This screw closes a sliding wire clamp in a terminal block. It turns on the spot: its tip stands on a copper bar and the clamp climbs its thread. Heights are from the bar's top, along the screw's axis.

- Clamp thread: M2.5 x 0.45, from 0.14 to 1.87 mm when open and from 3.73 to 5.46 mm when closed.
- Housing: a 2.65 mm guide hole from 6.45 mm, flared from 8.6 to 8.9 mm, then a 3.85 mm bore. A 3.55 mm bead at 12.3 mm keeps the screw in.
- Undone too far, the screw must leave the clamp's thread before it meets the bead, and find the thread again.
- Driver: blade 0.6 x 3.5 mm, 0.6 Nm, with 50 N of push that should end on the bore's floor at 8.9 mm.
- Clamp force: 1,200 N.
- Dry cabinet air. Ten million a year.

The shank is 9 mm long, so the head normally floats 0.1 mm above the bore's floor and can land there under a hard push. The head is 3.75 mm across, which runs in the bore and cannot pass the bead. At 2 mm high, it leaves 1.3 mm below the bead.

The plain point, 1.9 mm across and 0.6 mm long, makes the idle position work. The thread starts above it and clears the open clamp after 1.87 − 0.6 = 1.27 mm of rise, while the point still sits in the hole.

The thread runs to 8.3 mm, with a 2.2 mm blank neck up to the head. The slot is 0.7 mm wide and 0.9 mm deep.

At 0.6 Nm the 1.95 mm thread root sees 16T/πd³, about 410 MPa of shear, so the steel is 23MnB4, hardened and zinc plated. The head takes 5.8 mm of 2.2 mm wire, 2.6 diameters, hence two heading blows. The thread is rolled.

CAD program (CadQuery, mm):

```python
"""Screw."""

import cadquery as cq

thread_d = 2.5
shank_l, thread_l, blank_d, point_d, point_l = 9, 8.3, 2.2, 1.9, 0.6
head_d, head_h, edge_r, drive_w, drive_depth = 3.75, 2, 0.2, 0.7, 0.9

top, point, thread = shank_l + head_h, point_d / 2, thread_d / 2
screw = (
    cq.Workplane("XZ")
    .polyline([(0, 0), (point, 0), (point, point_l), (thread, point_l + thread - point), (thread, thread_l), (blank_d / 2, thread_l),
               (blank_d / 2, shank_l), (head_d / 2, shank_l), (head_d / 2, top), (0, top)])
    .close()
    .revolve(360, (0, 0, 0), (0, 1, 0))
)

# Both edges of the head's underside, then the rims of the point and the head
screw = screw.edges("%CIRCLE").filter(lambda e: abs(e.Center().z - shank_l) < 1e-4).fillet(edge_r)
screw = screw.faces("<Z or >Z").edges("%CIRCLE").fillet(edge_r / 2)

drive = cq.Workplane("XY", origin=(0, 0, top)).box(2 * head_d, drive_w, 2 * drive_depth)

result = screw.cut(drive)
```
